A shroud is needed round each 76.2 mm propeller of an indoor filming quadcopter, to guard the tips and guide the air in. 1,200 a year. Heights are from the underside of the lower deck.

- It passes through 81.4 mm bores in two decks: the lower from 0 to 2 mm, the upper with its top face at 28.5 mm.
- Three spokes cross the lower bore 120 degrees apart, 6 mm wide with 1.5 mm root fillets. One carries leads 1.5 mm high on top.
- Two M3 screws hold it down on the upper deck, 43.3 mm from the axis, at 120 and 240 degrees from the lead spoke. Their heads are 5.7 mm across. Each pulls 650 N, borne by a steel sleeve 4 mm outside and 2 mm long.
- A foam ring, 79.9 mm in bore, is stretched over the outside from the foot.
- It must lift out upward for replacement.

Replacement from above means a straight wall under a lip. The bore is 78.5 mm, 1.15 mm clear of the propeller tip, and the 1.2 mm wall brings the outside to 80.9 mm, which slides through the 81.4 mm decks.

The lip seats at 28.5 mm and rises to 33 mm, with a flared inlet of 5 mm radius to lead the air in. At each screw a 6 mm pocket leaves a floor of 2 mm, as thick as the sleeve is long, so steel takes the 650 N and the plastic doesn't creep.

Three notches in the foot, 9.4 mm wide and 4.2 mm high, clear the spokes, their fillets and the leads. The foot tapers by 0.75 mm in radius, more than the foam's 0.5 mm stretch, so it enters the ring.

I print it in PETG with the lip on the bed: the lip's seat then faces up and needs no support. The two pocket floors face down, 2.5 mm above the bed, so each gets a small support: a floor that sags would stand above its sleeve and take the screw's load.

CAD program (build123d, mm):

```python
"""Duct."""

from math import cos, radians, sin, sqrt
from build123d import *

BOTTOM_T, TOP_T, POST_H = 2, 1.5, 25
BOTTOM_Z = 2  # the lower deck's underside above the ground; the duct's own z = 0 lies at this underside
DECK_Z = BOTTOM_Z + BOTTOM_T
TOP_Z = DECK_Z + POST_H
ROOF_Z = TOP_Z + TOP_T
RING_POST_R = 43.3
SCREW_SLEEVE_L = 2
SCREW_SLEEVE_HOLE = 4.2
DUCT_H, DUCT_BORE, DUCT_WALL = 33, 78.5, 1.2
LIP_Z, LIP_R, LIP_EDGE, CREST_IN, CREST_OUT, FLARE_R, SHOULDER_R = ROOF_Z - BOTTOM_Z, 46.4, 1.4, 41.2, 43.8, 5, 8
LIP_FLOOR, LIP_POCKET, LIP_BLEND = SCREW_SLEEVE_L, 6, 1.2
DUCT_LEAD_IN = 0.75  # more than the foam's stretch, so that the nose enters it
NOTCH_W, NOTCH_H = 9.4, 4.2  # over the spoke and the motor leads
ON_END = (Align.CENTER, Align.CENTER, Align.MIN)


def polar(r, angle, centre=(0, 0)):
    return (centre[0] + r * cos(radians(angle)), centre[1] + r * sin(radians(angle)))


OUTER_SPOKES = (120, 240)

bore, wall = DUCT_BORE / 2, DUCT_BORE / 2 + DUCT_WALL
throat = DUCT_H - sqrt(FLARE_R**2 - (FLARE_R - CREST_IN + bore) ** 2)
with BuildPart() as duct:
    with BuildSketch(Plane.XZ) as section:
        with BuildLine():
            Polyline((bore, throat), (bore, 0), (wall - DUCT_LEAD_IN, 0), (wall, 2 * DUCT_LEAD_IN), (wall, LIP_Z), (LIP_R, LIP_Z), (LIP_R, LIP_Z + LIP_EDGE))
            RadiusArc((LIP_R, LIP_Z + LIP_EDGE), (CREST_OUT, DUCT_H), -SHOULDER_R)
            Line((CREST_OUT, DUCT_H), (CREST_IN, DUCT_H))
            RadiusArc((CREST_IN, DUCT_H), (bore, throat), -FLARE_R)
        make_face()
        fillet(section.vertices().filter_by(lambda v: v.Y > LIP_Z + LIP_EDGE / 2 and v.X > bore + 0.1), LIP_BLEND)
    revolve(axis=Axis.Z)
    with PolarLocations(bore, 3):
        Box(NOTCH_W, NOTCH_W, NOTCH_H, align=ON_END, mode=Mode.SUBTRACT)
    with Locations([(*polar(RING_POST_R, a), DUCT_H) for a in OUTER_SPOKES]):
        CounterBoreHole(SCREW_SLEEVE_HOLE / 2, LIP_POCKET / 2, DUCT_H - LIP_Z - LIP_FLOOR, DUCT_H - LIP_Z)

result = duct.part
```
